- A toy microscope's stage rides on a plastic carriage between front and rear guide rails. This part takes out the play, one on each side.
- Datum: the middle of the carriage's runner. The rail faces lie 2.6 mm in front of and behind it.
- The carriage's rigid lands bear in front at the top and behind at the foot. The part must press the opposite way: on the rear rail at the top, on the front rail at the foot, with about 2 N at each place.
- Its pocket is 2.5 mm wide and ends 14.85 mm above and below the middle. Hooks cover the last 1.2 mm at each end, 1.5 mm from the mid-plane, and should keep the part in during assembly.
- The carriage backs it from 3 mm above and below the middle.
- It slides 13.8 mm on greased ABS.
- 200,000 a year.

Two forces in opposite directions, at opposite ends, suggest one S-shaped leaf instead of two springs. It is stamped from 0.25 mm stainless spring steel in a progressive die, 2.4 mm wide to run free in the pocket.

The flat middle, 8 mm long, lies against the carriage. From there each arm rises to a crest 10.75 mm from the middle, which moves out to 11 mm when the rail presses it, then dips to a tip at 14.5 mm, which stays under its hook. That leaves 0.3 mm beyond the tip's corner for the leaf to lengthen as it flattens.

Each crest is formed 0.6 mm higher than it sits, which gives about 2 N. Over a 7 mm arm the stress is 2 × 7 / (2.4 × 0.25²/6) = 560 MPa, well within hard spring steel.

The model shows the leaf free, as it is stamped, with its crests 3.2 mm from the mid-plane and so 0.6 mm past the rail faces. A leaf stamped to the shape in which it sits would have its crests just at the rails and would not press at all. The tips swing with the arms, so they are formed about 1 mm further out than they sit.

That puts the free leaf 0.5 mm too high for the edge of each hook. The fitter presses the tips in by that much, with less than 1 N each, and slides the leaf into its pocket from the side. The hooks then hold it lightly sprung, so it can't drop out, and the 0.7 mm lead-ins of the rails press the crests home.

All bends have a 1.5 mm inside radius, so the crests slide on the plastic without digging in. The shape is the same when turned end for end, so it can't go in upside down.

The model, in FreeCAD:

```python
"""Gib, drawn free, as it is stamped; the rails press each crest in by 0.6 mm.

Y runs up and Z to the rear. The origin is on the front of the flat middle,
0.125 mm in front of the middle of the carriage's runner.
"""

import FreeCAD as App
import Part
from FreeCAD import Vector

GIB_T = 0.25
GIB_R = 1.5
GIB_W = 2.4
GIB = [(-14.5, -1.45), (-10.75, -3.25), (-4, 0), (4, 0), (10.75, 3.25), (14.5, 1.45)]  # middle of the free strip


def strip(middle, thickness, radius, width):
    """Sheet that is bent along a middle line."""
    points = [Vector(0, y, z) for y, z in middle]
    runs = [(q - p).normalize() for p, q in zip(points, points[1:])]
    normals = [Vector(0, -d.z, d.y) for d in runs]

    # mitred outline, square at both ends
    steps = [
        (m + n) * (thickness / 2 / (1 + m.dot(n)))
        for m, n in zip(normals[:1] + normals, normals + normals[-1:])
    ]
    left = [p + s for p, s in zip(points, steps)]
    right = [p - s for p, s in zip(points, steps)]
    outline = [p + Vector(-width / 2, 0, 0) for p in left + right[::-1]]
    face = Part.Face(Part.makePolygon(outline + outline[:1]))
    sheet = face.extrude(Vector(width, 0, 0))

    # round each bend, inside first
    for i in range(1, len(points) - 1):
        inner, outer = left[i], right[i]
        if normals[i - 1].dot(runs[i]) < 0:  # bend to the right
            inner, outer = outer, inner
        for corner, r in ((inner, radius), (outer, radius + thickness)):
            edge = min(sheet.Edges, key=lambda e: (e.CenterOfMass - corner).Length)
            sheet = sheet.makeFillet(r, [edge])
    return sheet


leaf = strip([(y, z + GIB_T / 2) for y, z in GIB], GIB_T, GIB_R, GIB_W)

result = leaf
Part.show(result)
```
